The mains cord enters a lamp's hollow brass column at its foot. This part protects the cord there from the metal edge. Datum: the column's lower end face.

- Column: 14 mm outside, with a 10 mm hole 14 mm deep at the end.
- Cord: flat, 3.5 × 5.6 mm, sheathed. It may leave in any direction along the table and must not be bent sharply.
- At the lowest setting the column's end is 10 mm above the table, and the cord has to pass beneath this part.
- The column slides 55 mm, and the cord moves with it.
- At the top setting, a slider on the column is 2 mm above the datum.
- A separate grip takes any pull on the cord.
- The lamp is Class II, for indoor use.
- 1,500 a year; there is no budget for a mould.

Nylon (PA6) insulates and is gentle on the sheath. Without a mould, the part is turned from bar, so every surface is round about the axis. That also gives the cord the same exit in all directions.

The 6.8 mm bore passes the 5.6 mm width of the cord. It opens through a 3 mm radius into a bell mouth 12.8 mm wide. The flange is 3 mm thick to hold that radius, and 15.5 mm across to leave room for a 1 mm rounded rim. It leaves 7 mm above the table, twice the cord's thickness.

A 9.9 mm spigot, 12 mm long, is glued into the column's 10 mm hole. Its wall is 1.55 mm. The inner end is chamfered at bore and rim, which helps threading and entry. The flange stays wholly below the column's end, so it never reaches the slider.

The part in OpenSCAD (millimetres):

```openscad
// Cord bush. Upside down: the column's end face is at z = 0, the flange above it and the spigot below. The cord leaves its bell mouth in any direction.

$fn = 96;

CHAMFER = 0.5;
CORD_BORE = 6.8;
BUSH_D = 15.5;
BUSH_T = 3;
BUSH_EDGE_R = 1;
BUSH_SPIGOT_D = 9.9;
BUSH_SPIGOT_L = 12;
BELL_R = 3;

function arc(centre, r, from, to, steps = $fn / 4) = [
    for (i = [0 : steps])
        let (a = from + (to - from) * i / steps)
        centre + r * [cos(a), sin(a)]
];

module bush() {
    rotate_extrude()
        polygon(concat(
            // bore, from the spigot's end up to the bell mouth
            [
                [CORD_BORE / 2 + CHAMFER, -BUSH_SPIGOT_L],
                [CORD_BORE / 2, -BUSH_SPIGOT_L + CHAMFER]
            ],
            arc([CORD_BORE / 2 + BELL_R, BUSH_T - BELL_R], BELL_R, 180, 90),
            // flange
            arc([BUSH_D / 2 - BUSH_EDGE_R, BUSH_T - BUSH_EDGE_R], BUSH_EDGE_R, 90, 0),
            [
                [BUSH_D / 2, 0],
                // spigot
                [BUSH_SPIGOT_D / 2, 0],
                [BUSH_SPIGOT_D / 2, -BUSH_SPIGOT_L + CHAMFER],
                [BUSH_SPIGOT_D / 2 - CHAMFER, -BUSH_SPIGOT_L]
            ]
        ));
}

bush();
```
